The operator tightens and frees milling tools from above, with a spanner on a drawbar. This part is the drawbar's head.

Datum: top end of the spindle, a ring from 17 to 30 mm across, on which the part sits. The drawbar, M16, stands 20 mm above it and has a 6 mm cross hole at 10 mm for a pin 40 mm long. A belt cover surrounds the spindle; its lid lies from 11 to 17 mm above the datum and has a 52 mm hole. The part turns in that hole at 700 rpm and should close it against chips as far as it safely can. The spanner must fit above the lid.

Tightening takes about 40 N m and pulls with 12 kN. Nothing on the outside may catch a sleeve. 40 a year.

Three jobs are stacked in one turned piece: a seat, a chip guard and a hexagon.

The collar is 46 mm across and 16 mm high. It fills the lid's hole to a gap of 3 mm all round and ends 1 mm below the lid's top. It also hides the cross pin, whose ends stay 3 mm below its surface, so no pin sticks out while it turns.

Above it stands a hexagon, 22 mm across flats and 18 mm high, free for a common spanner. Round the M16 thread, its wall is at least 3 mm.

The hexagon misses one need: it turns bare, and its corners stand 17 mm above the lid, where they can catch a sleeve. The lid's designer is therefore asked for a fixed cap over it, at least 52 mm wide and 20 mm high inside, which spans the lid's hole and leaves 3 mm above the hexagon. The cap is to be screwed to the lid and taken off only to change tools. The lid doesn't have it yet, and the spindle must not run without it.

The thread is 23 mm deep for 20 mm of bar, so the bar never bottoms. It carries the pull, and the pin only the spanner's torque: 40 N m / 16 mm = 2.5 kN at each side, or 88 MPa in a 6 mm pin.

42CrMo4 keeps the flats sharp under daily use. The pin's hole is reamed through head and bar together, once they are screwed up. The head is blackened.

CAD program (FreeCAD, mm):

```python
"""Drawbar head."""

import math

import FreeCAD as App
import Part
from FreeCAD import Vector

TAP_DRILL = {3: 2.5, 4: 3.3, 5: 4.2, 6: 5, 8: 6.8, 10: 8.5, 12: 10.2, 16: 14}
POINT = 0.3  # a drill's point, in diameters
LEAD_IN = 0.5
DRAWBAR_D = 16
DRAWBAR_IN = 20
KNOB_D, KNOB_H, KNOB_FLATS, KNOB_HEX, KNOB_COLLAR = 26, 34, 22, 18, 46  # the collar closes the hole in the lid to 3 all round
CROSS_PIN = 6
CROSS_AT = 10
UP = Vector(0, 0, 1)
RIGHT = Vector(1, 0, 0)


def revolved(outside):
    """A solid of revolution about z from its outer half outline, listed upward from axis to axis."""
    points = [Vector(r, 0, z) for r, z in outside]
    face = Part.Face(Part.makePolygon(points + points[:1]))
    return face.revolve(Vector(0, 0, 0), UP, 360)


KNOB_THREAD, KNOB_CORE = DRAWBAR_IN + 3, DRAWBAR_IN + 6.5

collar_r, knob_r, collar_top = KNOB_COLLAR / 2, KNOB_D / 2, KNOB_H - KNOB_HEX
head = revolved([
    (0, 0),
    (collar_r - LEAD_IN, 0),
    (collar_r, LEAD_IN),
    (collar_r, collar_top - LEAD_IN),
    (collar_r - LEAD_IN, collar_top),
    (knob_r, collar_top),
    (knob_r, KNOB_H - LEAD_IN),
    (knob_r - LEAD_IN, KNOB_H),
    (0, KNOB_H),
])

corner_r = KNOB_FLATS / 2 / math.cos(math.radians(30))
corners = [
    Vector(corner_r * math.cos(math.radians(60 * k)), corner_r * math.sin(math.radians(60 * k)), collar_top)
    for k in range(6)
]
hexagon = Part.Face(Part.makePolygon(corners + corners[:1])).extrude(UP * KNOB_HEX)
around = Part.makeCylinder(KNOB_D, KNOB_HEX, Vector(0, 0, collar_top))
head = head.cut(around.cut(hexagon)).removeSplitter()

thread_r, core_r = DRAWBAR_D / 2, TAP_DRILL[DRAWBAR_D] / 2
bore = revolved([
    (0, 0),
    (thread_r + LEAD_IN, 0),
    (thread_r, LEAD_IN),
    (thread_r, KNOB_THREAD),
    (core_r, KNOB_THREAD),
    (core_r, KNOB_CORE),
    (0, KNOB_CORE + POINT * TAP_DRILL[DRAWBAR_D]),
])
head = head.cut(bore)

cross = Part.makeCylinder(CROSS_PIN / 2, KNOB_COLLAR + 2, Vector(-collar_r - 1, 0, CROSS_AT), RIGHT)
head = head.cut(cross)

result = head.removeSplitter()
Part.show(result)
```
